This part closes the underside of a six-legged toy robot and steadies the lower ends of its leg swivels. Heights are from the floor; x is sideways, y fore and aft, with the origin on the robot's axis.

- Six swivels stand on a 31 mm radius every 60 degrees, the first straight ahead. Each ends in a 3.4 mm spigot from z 35.4 to a shoulder at 38.45, and turns 13 degrees either way.
- Four chassis posts, 4.6 mm across, end at z 40.5 on a 26 mm radius, 60 and 120 degrees either way from +x. Each has a pilot hole for a 2.2 mm tapping screw.
- Two 2 mm steel guide pins at x ±21 end at z 33. They are pushed only along y.
- A plate with three arms, reaching 21.3 mm from the axis, comes down to z 33.6 and moves up to 3 mm off the axis in any horizontal direction.

A scrubbing foot pulls its swivel with 1.3 N, a fall outward with about 50 N. The part goes on from below, over all twelve ends at once. 100,000 a year, indoors.

Twelve ends have to find their places together, so every swivel socket has a 0.6 mm funnel and the pin slots have lead-ins. At this volume the part is moulded, in ABS.

The middle is a shallow cup from z 26 to 33.2, which stays 0.4 mm under the moving plate. Brackets 2.2 mm thick reach out from it. A tee on each side carries two sockets, and a vee between two posts carries the front or the rear one. Two 1.2 mm ribs across the cup tie the tees together, and 1.4 mm gussets stand under them against the outward pull.

The sockets are bored 3.52 mm, for 0.12 mm of running play. The guide pins stand in slots that are 2.6 mm long in x at the floor but only 2.06 mm wide in y. They are backed where they are pushed, and mould shrinkage cannot bind them. Each post enters a recess 1.2 mm deep over a 1.4 mm floor, and the screw heads are sunk in wells below.

The part in CadQuery (millimetres):

```python
"""Base."""

import math
import cadquery as cq

WALL = 1.6
RIB = 1.2
DRAFT = 0.7
CORE_DRAFT = 0.55
PLAY = 0.2
CLEAR = 2.5
BOSS = 4.4
WELL = 4.8
SEAT = 1.4
PIN = 2
GUIDE_PIN = 40
LEGS = 6
HIP_R = 31
SWIVEL_D = 6.2
SPIGOT_D = 3.4
HIP_BOSS = 7
RUN = 0.12
POST_R, POST_D, POST_FOOT, POST_ANGLES = 26, 4.9, 40.5, (60, 120, 240, 300)
BASE_RIM, BASE_FLOOR = (20.3, 33.2), (17.5, 26)
BRACKET, BRACKET_W, SOCKET_TOP = (35.2, 37.4), 6.6, 38.3  # the base's brackets under the swivels
GUIDE_R = 21
GUIDE_TOP = 73
PLATE_WALL = 1.4


def polar(r, angle):
    return r * math.cos(math.radians(angle)), r * math.sin(math.radians(angle))


def slope(height, draft=DRAFT):
    return abs(height) * math.tan(math.radians(draft))


def spun(body, angle):
    return body.rotate((0, 0, 0), (0, 0, 1), angle)


def turned(*corners):
    """A profile of (radius, z), revolved about Z."""
    body = cq.Workplane("XZ").polyline(corners).close().revolve(360, (0, 0, 0), (0, 1, 0))
    return spun(body, 15)


def cones(d, z0, z1, places, draft=DRAFT):
    """d across at z0, narrowing toward z1."""
    solid = cq.Solid.makeCone(
        d / 2, d / 2 - slope(z1 - z0, draft), abs(z1 - z0), cq.Vector(0, 0, z0), cq.Vector(0, 0, z1 - z0)
    )
    return cq.Workplane("XY").pushPoints(places).eachpoint(lambda loc: solid.moved(loc))


def cylinders(d, z0, z1, places):
    return cq.Workplane("XY", origin=(0, 0, z0)).pushPoints(places).circle(d / 2).extrude(z1 - z0)


def rib(w, y, z0, z1, draft=CORE_DRAFT):
    """A long rib in x, w thick at z0 and narrowing toward z1."""
    a, b = w / 2, w / 2 - slope(z1 - z0, draft)
    return (
        cq.Workplane("YZ")
        .polyline([(y - a, z0), (y + a, z0), (y + b, z1), (y - b, z1)])
        .close()
        .extrude(HIP_R, both=True)
    )


def slot(w, h, r, at, z0, z1, draft):
    """A rounded oblong at z0, narrowing toward z1."""
    plan = cq.Sketch().rect(w, h).vertices().fillet(r)
    return cq.Workplane("XY", origin=(*at, z0)).placeSketch(plan).extrude(z1 - z0, taper=draft)


HIPS = [polar(HIP_R, 360 / LEGS * k - 90) for k in range(LEGS)]
POSTS = [polar(POST_R, a) for a in POST_ANGLES]
GUIDES = [(-GUIDE_R, 0), (GUIDE_R, 0)]

(r1, z1), (r0, z0), (under, over) = BASE_RIM, BASE_FLOOR, BRACKET
rib_y, pin_foot = (BRACKET_W - PLATE_WALL) / 2, GUIDE_TOP - GUIDE_PIN - PLAY

# All that lies under the slant of the base's four bosses.
under_base = turned((22, z0), (34, z0), (34, POST_FOOT + 1), (22, z1 - 3))

# A tee on each side of the base carries two swivels' sockets; a vee between two posts carries the front and the rear one.
(x, y), w, post = HIPS[2], BRACKET_W / 2, POSTS[0]
tee = (
    cq.Workplane("XY", origin=(0, 0, under))
    .moveTo(GUIDE_R, -w)
    .lineTo(x - 3.5, -w)
    .tangentArcPoint((x - 2.5, -w - 1), relative=False)
    .lineTo(x - 2.5, -y)
    .lineTo(x + 2.5, -y)
    .lineTo(HIP_R + 1, 0)
    .lineTo(x + 2.5, y)
    .lineTo(x - 2.5, y)
    .lineTo(x - 2.5, w + 1)
    .tangentArcPoint((x - 3.5, w), relative=False)
    .lineTo(GUIDE_R, w)
    .close()
    .extrude(over - under)
)
vee = (
    cq.Workplane("XY", origin=(0, 0, under))
    .polyline([
        (0, HIP_R - 2.6),
        (post[0] - 1.2, post[1] - 1.8),
        (post[0] + 1.2, post[1] + 1.8),
        (0, HIP_R + 2.6),
        (-post[0] - 1.2, post[1] + 1.8),
        (-post[0] + 1.2, post[1] - 1.8),
    ])
    .close()
    .extrude(over - under)
)

room = (
    turned((0, z1), (r1 - 1.7, z1), (r0 - 1.1, z0 + WALL), (0, z0 + WALL))
    .faces("<Z").edges().fillet(1.5)
)
for s in (-1, 1):  # they tie the two tees together
    room = room.cut(rib(RIB, s * rib_y, z1, z0, -CORE_DRAFT))
room = (
    room.edges()
    .filter(lambda e: e.Center().z < z1 - 0.1 and e.BoundingBox().ylen < PLAY)
    .fillet(RIB / 2)
)

base = turned((0, z0), (r0, z0), (r1, z1), (0, z1)).faces("<Z").edges().fillet(3)
for a in POST_ANGLES:
    base = base.union(spun(cq.Workplane("XY").box(7.4, 6, 2).translate((POST_R - 3.6, 0, z1 - 1)), a))
for z in (z1 - 2, POST_FOOT + 1.2):
    base = base.union(cones(WELL + 2 * RIB + 0.2, z1, z, POSTS))
base = base.cut(under_base)

gusset = (
    cq.Workplane("XZ")
    .polyline([(r0, z0 + 2), (HIP_R - 3, under), (GUIDE_R, under), (GUIDE_R - PLAY, z1), (r0, z1)])
    .close()
    .extrude(BRACKET_W, both=True)
)
for s in (-1, 1):
    web = gusset.intersect(rib(PLATE_WALL, s * rib_y, under, z0))
    base = base.union(web).union(spun(web, 180))
base = base.cut(room)

for plan in (tee, vee):
    base = base.union(plan).union(spun(plan, 180))
base = base.union(cylinders(HIP_BOSS - 0.4, under, over, HIPS))
base = base.union(cylinders(SWIVEL_D - PLAY, over, SOCKET_TOP, HIPS))
for z in (pin_foot - RIB, over):
    base = base.union(cones(BOSS + 0.4, z1, z, GUIDES))

# Counterbores for screw heads, with the clearance hole through their floor.
seat = POST_FOOT - SEAT
base = base.cut(cones(WELL, seat, z1 - 3, POSTS, -DRAFT))
base = base.cut(cylinders(CLEAR, seat, seat + SEAT + 1, POSTS))
base = base.cut(cylinders(POST_D + 0.1, POST_FOOT, POST_FOOT + 2, POSTS))

# Holes with a lead-in.
base = base.cut(cylinders(SPIGOT_D + RUN, under, SOCKET_TOP, HIPS))
base = base.cut(cones(SPIGOT_D + RUN + 1.2, SOCKET_TOP, SOCKET_TOP - 0.6, HIPS, 45))

for at in GUIDES:  # slots: the pins are backed only in y, where they are pushed; in x there is room for mould shrinkage
    base = base.cut(slot(PIN + 0.6, PIN + 0.06, PIN / 2, at, pin_foot, over, -CORE_DRAFT))
    base = base.cut(slot(PIN + 1.7, PIN + 1.16, PIN / 2 + 0.55, at, over, over - 0.5, 45))

result = base
```
